This gear turns the outermost of three nested shafts in a robot's forearm.

Positions are in mm from its rear face, forwards:
- Driving pinion: module 1.5, 44 straight teeth, at 0 to 12, 93 mm away. Ratio 44:80.
- Ball bearings around it: bore 50 at 28 to 35, bore 45 at 56 to 63, both fitted from the front.
- Oil seal for a 40 mm surface at 65 to 72.
- Inside, fitted from behind: a bearing 42 across at 0 to 7, free to slide, and a seal 37 across at 9 to 13.
- Shaft: 32 mm, from 17 forwards, with a key 4 mm wide and 2 mm proud. It enters blind from the front and must slide as it warms.
- Up to 2.5 N·m at 3,000 rpm, in oil.
- 400 a year.

Eighty teeth of module 1.5 give the ratio and the 93 mm centre distance. The tooth force is only 2.5 / 0.06 ≈ 42 N, so 12 mm of width is ample and the neighbours shape the rest.

The hub steps down forwards: 54, 50, 48, 45 and 40 mm. Each bearing slides over the smaller steps and is pressed home against a shoulder. The last step is the seal's running surface, so a hard, ground skin is needed there as much as on the teeth. Case-hardened 16MnCr5 gives both.

The front edge of that step must enter the seal's lip. A 0.5 mm chamfer at 45° would leave an edge 39 mm across, and a free lip can be smaller, so it might fold or tear. The last 3 mm therefore taper smoothly to 38 mm. The taper starts at 71 mm, clear of the lip, which runs near 67 mm.

From behind, the bore is 42 mm for the sliding bearing, then 36.98 mm to grip the seal, then 32.03 mm for the sliding shaft. A 2 mm funnel at the front leads the shaft in, and leaves a rim of 1 mm inside the taper, or 0.7 mm at the keyway.

The keyway is cut right through. Its corners reach 18.3 mm from the axis, just inside the seal's seat at 18.5 mm, so it does not score it. At the 40 mm step 1.7 mm of wall is left, enough for so small a torque.

The model, in build123d:

```python
"""Wheel 4."""

import math
from typing import NamedTuple
from build123d import *

LEAD_IN = 0.5
KEY_PLAY = 0.03


def polar(r, angle, centre=(0, 0)):
    return centre[0] + r * math.cos(math.radians(angle)), centre[1] + r * math.sin(math.radians(angle))


def corners(width, height, centre=(0, 0)):
    return tuple((centre[0] + a * width / 2, centre[1] + b * height / 2) for a, b in ((-1, -1), (1, -1), (1, 1), (-1, 1)))


class Turned(NamedTuple):
    """Steps (diameter, z of its end) from z = start, the diameters that fit, the funnel at the bore's far end, and the taper outside it (depth, length)."""
    outside: tuple
    inside: tuple = ()
    fits: tuple = ()
    start: float = 0
    funnel: float = LEAD_IN
    taper: tuple = (LEAD_IN, LEAD_IN)


class Teeth(NamedTuple):
    module: float
    count: int
    width: float


class Key(NamedTuple):
    """A DIN 6885 key, sunk so deep in its shaft."""
    shaft: float
    width: float
    height: float
    length: float
    sunk: float


KEY_32, KEY_20, KEY_12 = (Key(d, 4, 4, 10, 2) for d in (32, 20, 12))
WHEEL_TEETH = Teeth(1.5, 80, 12)
WHEELS = {4: Turned(((123, 12), (54, 28), (50, 35), (48, 56), (45, 63), (40, 74)), ((42, 7), (36.98, 13), (32.03, 74)), (50, 45, 40, 42, 36.98, 32.03), funnel=2, taper=(1, 3)),  # the taper leads the seal's lip on
          5: Turned(((40, -9), (45, -2), (48, 0), (123, 12), (33, 16), (30, 23), (28, 30)), ((34, 7), (20.03, 30)), (40, 45, 30, 28, 20.03), -20, 2.5)}


def outline(points, radius=0):
    with BuildSketch() as sketch:
        Polygon(*points, align=None)
        if radius:
            fillet(sketch.vertices(), radius)
    return sketch.sketch


def step_points(steps, start, sign):
    """Corners (radius, z) of outside (sign 1) or inside (-1) steps, with a lead-in on each edge that stands out."""
    points, z = [], start
    for k, (d, end) in enumerate(steps):
        r = d / 2
        free = [j in (-1, len(steps)) or sign * (d - steps[j][0]) > 2 * LEAD_IN for j in (k - 1, k + 1)]
        points += [(r - sign * LEAD_IN, z), (r, z + LEAD_IN)] if free[0] else [(r, z)]
        points += [(r, end - LEAD_IN), (r - sign * LEAD_IN, end)] if free[1] else [(r, end)]
        z = end
    return points


def half_section(spec):
    inside = step_points(spec.inside, spec.start, -1) or [(0, spec.start), (0, spec.outside[-1][1])]
    if spec.inside:
        r, end = spec.inside[-1][0] / 2, spec.inside[-1][1]
        inside[-2:] = (r, end - spec.funnel), (r + spec.funnel, end)
    outside = step_points(spec.outside, spec.start, 1)
    r, end = spec.outside[-1][0] / 2, spec.outside[-1][1]
    outside[-2:] = (r, end - spec.taper[1]), (r - spec.taper[0], end)
    return outside, inside


def turned(spec):
    outside, inside = half_section(spec)
    with BuildPart() as piece:
        revolve(Plane.XZ * outline(outside + inside[::-1]), Axis.Z)
    return piece.part


BACKLASH = 0.1


def half_tooth(module, count, r):
    """Half the angle that a 20 degree involute tooth takes at radius r."""
    def involute(radius):
        angle = math.acos(min(1, module * count / 2 * math.cos(math.radians(20)) / radius))
        return math.tan(angle) - angle

    return math.degrees((math.pi * module / 2 - BACKLASH) / (module * count) + involute(module * count / 2) - involute(r))


def tooth_gaps(teeth):
    m, count, _ = teeth
    radii = [m * (count / 2 + h) for h in (-1.25, -0.8, 0, 1.1)]
    with BuildSketch() as gap:
        with BuildLine():
            flanks = [[polar(r, 180 / count + side * (180 / count - half_tooth(m, count, r))) for r in radii] for side in (-1, 1)]
            for flank in flanks:
                Line(*flank[:2])
                ThreePointArc(*flank[1:])
            Line(flanks[0][0], flanks[1][0])
            Line(flanks[0][-1], flanks[1][-1])
        make_face()
    return [Rot(0, 0, 360 * k / count) * gap.face() for k in range(count)]


def keyway_reach(key):
    return key.shaft / 2 + key.height - key.sunk + 0.2


def keyway(key):
    return outline(corners(keyway_reach(key), key.width + KEY_PLAY, (keyway_reach(key) / 2, 0)))


spec = WHEELS[4]
teeth = WHEEL_TEETH
key = KEY_32

with BuildPart() as gear:
    add(turned(spec))
    extrude(tooth_gaps(teeth), teeth.width, dir=(0, 0, 1), mode=Mode.SUBTRACT)
    if key:
        extrude(keyway(key), spec.outside[-1][1], mode=Mode.SUBTRACT)

result = gear.part
```
